- Job: lets an M8 bolt, put in from outside a hollow frame beam, hold a water tank on the beam's inner side, and keeps the cables inside the beam off the bolt.
- Datum: the beam's inner face, with z pointing outward through the beam.
- Beam: aluminium box, 30 mm from face to face, 3 mm walls, with an 11 mm hole through both.
- Bolt: stainless, M8 × 50, its head on the outer face at z = 30. Its end reaches z = -20, into a rubber bush in the tank.
- Room: the bush begins at z = -3 and must stay free to move by 1 mm.
- Load: the full tank weighs 50 kg. At 1 g along the beam, with only two of the four bolts bearing, each bolt's end takes 245 N.
- Outdoors, wet. 480 a year.

The bolt needs a thread inside a hollow beam and the cables need a smooth wall, so one piece does both: a long nut with a flange. I turn it from 7075 bar, because little wall is left between an M8 thread and an 11 mm hole, and have it anodised, because bare 7075 corrodes in the wet, above all against a stainless bolt. The body is 10.9 mm across, which leaves 1.45 mm outside the thread.

The flange is 15 mm across and bears on the beam's inner face, so the bolt's head can pull against it. It is 1.5 mm thick and leaves 1.5 mm to the bush, more than the 1 mm it moves. The body is 29.8 mm long, 0.2 mm less than the beam. The bolt therefore first grips the walls, and then the sleeve's end stops them from being crushed.

Only the outer 13.8 mm is threaded, which is ample for M8. The rest is opened to 8.2 mm, so the bolt runs through it freely. But as drawn the thread is at the wrong end, and the bolt's head doesn't reach the beam. The thread starts 0.2 mm under the head. An M8 × 50 with the usual 28 mm of thread jams there on its plain shank, with the head still about 22 mm out, and even a fully threaded one may lack full thread for three pitches, 3.75 mm, below its head. The bore must be turned about: the outer 23 mm opened to 8.2 mm, and the inner 8.3 mm threaded, which is still more than the bolt's diameter. Then either bolt fits. The sleeve is bonded in, since nothing on its round body stops it turning.

The part in CadQuery (millimetres):

```python
"""Tank sleeve. A flanged nut right through the side beam, which keeps the leads off the tank bolt."""

import cadquery as cq

BEAM_W = 30
BEAM_SLEEVE = (5, BEAM_W - 0.2)
TANK_SLEEVE_D = 11
TANK_SLEEVE_FLANGE = (7.5, 1.5)  # radius and thickness
TANK_SLEEVE_BORE = (8.2, 16)  # diameter, and where the thread begins

flange_r, flange_t = TANK_SLEEVE_FLANGE
bore_d, thread_z = TANK_SLEEVE_BORE

sleeve = (
    cq.Workplane("XY")
    .circle(flange_r)
    .extrude(-flange_t)
    .faces(">Z")
    .workplane()
    .circle((TANK_SLEEVE_D - 0.1) / 2)
    .extrude(BEAM_SLEEVE[1])
    .faces(">Z")
    .edges()
    .chamfer(0.3)
)
sleeve = sleeve.faces(">Z").workplane().hole(8)
sleeve = sleeve.faces("<Z").workplane().hole(bore_d, thread_z + flange_t)

result = sleeve
```
